Design the hollow spindle of a welding turntable. Pipe and purge hoses pass through it, so keep at least 50 mm clear. We build 300 a year.

Distances run down from the table's underside. The table has a 65 mm bore and six M6 screws on a 114 mm circle, reaching 10.7 mm below its underside. A fixed cover ring with a 92 mm bore lies from 12.5 to 16.5 mm. Then come a 6016 bearing (80 mm bore) from 16.5 to 38.5, and a gear to 72.5 with a 78 mm bore and a keyway for an 8 × 7 × 25 key. A KM15 nut (M75×2, 13 mm high) follows, and a 6914 bearing (70 mm bore) from 86.5 to 102.5. The upper bearing locates the spindle both ways; the lower one floats. The housing ends at 106.5 mm.

Torque reaches 105 N m on starting. Flat, the table carries 100 kg. Upright it carries 50 kg, with its centre 111.5 mm above the table's underside.

The hole sets the size here, not the load. A 60 mm bore leaves 10 mm of wall under the upper bearing. Upright, 490 N × 139 mm = 68 N m bends that section at only 2 MPa.

I turn it from C45 and grind the bearing seats. Diameters step down from 80 through 78 and 75 to 70 mm, so bearing, gear, nut and lower bearing all go on from below. The nut clamps the gear and the upper bearing's inner ring against a 90 mm shoulder. A thread relief reaches 1 mm inside the gear's end, so the nut bears on the gear and not on a step. Clamping alone wouldn't keep the nut from working loose, and a tab washer, 1.5 mm thick, would push it into the lower bearing, which lies only 1 mm below it. So I lock the nut with thread-locking compound on a degreased thread. The low-strength grade is enough on a thread this large, and lets the nut come off again for a new bearing.

The keyway is 4 mm deep and leaves 5 mm of wall. The key sees 105 N m / 0.039 m = 2,700 N.

On top is a 126 mm flange, 11.5 mm thick, with six M6 threads and a 3 mm high pilot for the table. It stands 1 mm above the fixed cover. The lower end stops 2 mm inside the housing.

The model, in CadQuery:

```python
"""Spindle. z points up, and the table's underside lies at z = 76.5."""

import cadquery as cq

LEAD_IN = 0.5  # chamfer on bores, spigots and shaft ends
RUN = 0.05  # play of the keyed gear on its seat, off the shaft
SLIP = 0.02  # play of the table on its pilot, off the shaft
SEAT_OVER = 0.01
HUB_KEY = (8, 7, 25, 4, 3.3, 0.3)
HOUSING_BOTTOM = -22
BOSS_TOP = 60
TOP_BEARING, LOW_BEARING = (80, 125, 22), (70, 100, 16)  # 6016, 6914
COVER_T = 4
TABLE_T = 11.5
TABLE_FACE = 88
TABLE_BORE = 65
TABLE_BACK = TABLE_FACE - TABLE_T
TABLE_CIRCLE = 114
SPINDLE_BORE, SPINDLE_FLANGE, SPINDLE_SHOULDER, SPINDLE_PILOT_H = 60, 126, 90, 3
GEAR_SEAT = 78
NUT_THREAD = 75  # its nut is locked with low-strength compound
GEAR_Z = 4
GEAR_L = BOSS_TOP - TOP_BEARING[2] - GEAR_Z
REAR_T = 8
ISLAND_TOP = -10
REAR_BOTTOM = HOUSING_BOTTOM - REAR_T


def turned(profile):
    """A solid of revolution about z, from (diameter, z) corners."""
    return (
        cq.Workplane("XZ")
        .polyline([(d / 2, z) for d, z in profile])
        .close()
        .revolve(360, (0, 0), (0, 1))
    )


def shaft_end(d, z, way):
    """Two corners that chamfer a shaft's end at z; way is +1 at the top."""
    return [(d, z - way * LEAD_IN), (d - 2 * LEAD_IN, z)][::way]


def bore_mouth(d, z, way):
    """Two corners that chamfer a bore's mouth at z, in the order in which a profile runs down the bore."""
    return [(d + 2 * LEAD_IN, z), (d, z - way * LEAD_IN)][::way]


TOP_SEAT = BOSS_TOP - TOP_BEARING[2]
SPINDLE_END, SPINDLE_TOP, FLANGE_UNDER = REAR_BOTTOM + 2, TABLE_BACK + SPINDLE_PILOT_H, BOSS_TOP + COVER_T + 1
THREAD_RELIEF_D, THREAD_RELIEF = NUT_THREAD - 3, (GEAR_Z - 3, GEAR_Z + 1)
LOW_JOURNAL, TOP_JOURNAL = (bearing[0] + SEAT_OVER for bearing in (LOW_BEARING, TOP_BEARING))
SPINDLE_PROFILE = [*shaft_end(LOW_JOURNAL, SPINDLE_END, -1), (LOW_JOURNAL, ISLAND_TOP), (NUT_THREAD - 2, ISLAND_TOP), (NUT_THREAD, ISLAND_TOP + 1),
                   (NUT_THREAD, THREAD_RELIEF[0]), (THREAD_RELIEF_D, THREAD_RELIEF[0]), (THREAD_RELIEF_D, THREAD_RELIEF[1]),
                   *shaft_end(GEAR_SEAT - RUN, THREAD_RELIEF[1], -1), (GEAR_SEAT - RUN, TOP_SEAT + 0.5), *shaft_end(TOP_JOURNAL, TOP_SEAT + 0.5, -1),
                   (TOP_JOURNAL, BOSS_TOP), (SPINDLE_SHOULDER, BOSS_TOP), (SPINDLE_SHOULDER, FLANGE_UNDER), *shaft_end(SPINDLE_FLANGE, FLANGE_UNDER, -1),
                   *shaft_end(SPINDLE_FLANGE, TABLE_BACK, 1), (TABLE_BORE - SLIP, TABLE_BACK), *shaft_end(TABLE_BORE - SLIP, SPINDLE_TOP, 1),
                   *bore_mouth(SPINDLE_BORE, SPINDLE_TOP, 1), *bore_mouth(SPINDLE_BORE, SPINDLE_END, -1)]
GEAR_KEY_Z = GEAR_Z + GEAR_L / 2

# closed keyway under the gear seat's crown, lying along z
keyway = (
    cq.Workplane("YZ", origin=(GEAR_SEAT / 2, 0, GEAR_KEY_Z))
    .slot2D(HUB_KEY[2], HUB_KEY[0], 90)
    .extrude(-HUB_KEY[3])
)

spindle = (
    turned(SPINDLE_PROFILE)
    .cut(keyway)
    .copyWorkplane(cq.Workplane("XY", origin=(0, 0, TABLE_BACK)))
    .polarArray(TABLE_CIRCLE / 2, 30, 360, 6)
    .hole(6)
)

result = spindle
```
